While a gantry runs, its teach pendant has to hang on the outside of the right column, out of the work's way. The pendant weighs about 0.4 kg with its lead and hangs by a bow: a bar 7 high and 8 deep over an opening 48 wide and 17 high, set 6 ahead of the case's back. The lead, 4 thick, comes out of that back, 108 above the case's lower edge. Two M3 screws, 80 apart on a level line, already hold a 3 mm cover to the column and may be shared. Allow for a careless pull of 30 N; 200 a year.

Sharing the two screws saves any new hole in the column, so the part begins as a bar 92 x 14 across both of them. From its middle a tongue 16 wide drops 30, turns out 20 and ends in an upright lip, 9 high.

The flat stretch is long enough for the 8 mm bow and the 6 mm that it stands ahead of the case's back. The lead keeps the case from lying flat against the column, so it may hang slightly aslant. The lip stops the bow from sliding off, and passes through the 17 mm opening with a small lift. It stands upright because a lip at 45 degrees would not hold against an outward pull of 30 N: the pendant weighs 4 N, and with a friction of 0.3 a pull of 4 x 1.3 / 0.7 = 7 N would already slide the bow up and over it, and the pendant would fall. An upright lip gives the bow no slope to climb. At 16 wide the tongue leaves the bow room to swing.

It is 1.5 mm steel, laser-cut, folded and powder coated. A 30 N pull straight down, about 15 out from the drop, makes 450 N mm on a section of 16 x 1.5² / 6 = 6 mm³. That is 75 MPa, below the yield of DC01. An outward pull of 30 N, even at the lip's tip, makes 30 x 9 = 270 N mm at the lip's root, or 45 MPa. On the drop it has a longer lever and may bend the tongue; that is to be tested.

The model, in OpenSCAD:

```openscad
// Pendant holder, from the point midway between its screws on the cover's face; y is up, z points away from the column.

$fn = 96;
eps = 0.01;

SHEET = 1.5;
END_CAP_PITCH = 80;
HOLDER_BAR = [92, 14];
HOLDER_W = 16;
HOLDER_DROP = 30;
HOLDER_REACH = 20;
HOLDER_LIP = 9;
CLEARANCE = 3.4;  // M3

middle = SHEET / 2;
bend = 1.5 * SHEET;  // radius of the middle line

// A rectangle with round corners, raised.
module pad(size, r, height) {
    linear_extrude(height)
        offset(r = r)
            square([size.x - 2 * r, size.y - 2 * r], center = true);
}

function arc(c, r, from, to, steps = 24) =
    [for (i = [0 : steps]) let (a = from + (to - from) * i / steps) c + r * [cos(a), sin(a)]];

// One face of the folded sheet, with radius r at both bends.
function face(r) =
    let (
        y = bend - HOLDER_DROP,
        low = middle + bend,
        high = HOLDER_REACH - bend
    )
    concat(
        [[0, low - r]],
        arc([y, low], r, 270, 180),
        arc([y, high], r, 180, 90),
        [[HOLDER_LIP - HOLDER_DROP, high + r]]
    );

function reversed(points) = [for (i = [len(points) - 1 : -1 : 0]) points[i]];

// Sheet along a middle line, with an inside radius of one thickness at each corner.
module folded(thickness, width) {
    rotate([90, 0, 90])
        linear_extrude(width, center = true)
            polygon(concat(face(bend + thickness / 2), reversed(face(bend - thickness / 2))));
}

difference() {
    union() {
        pad(HOLDER_BAR, 3, SHEET);
        folded(SHEET, HOLDER_W);
    }
    for (s = [-1, 1])
        translate([s * END_CAP_PITCH / 2, 0, -eps])
            cylinder(d = CLEARANCE, h = SHEET + 2 * eps);
}
```
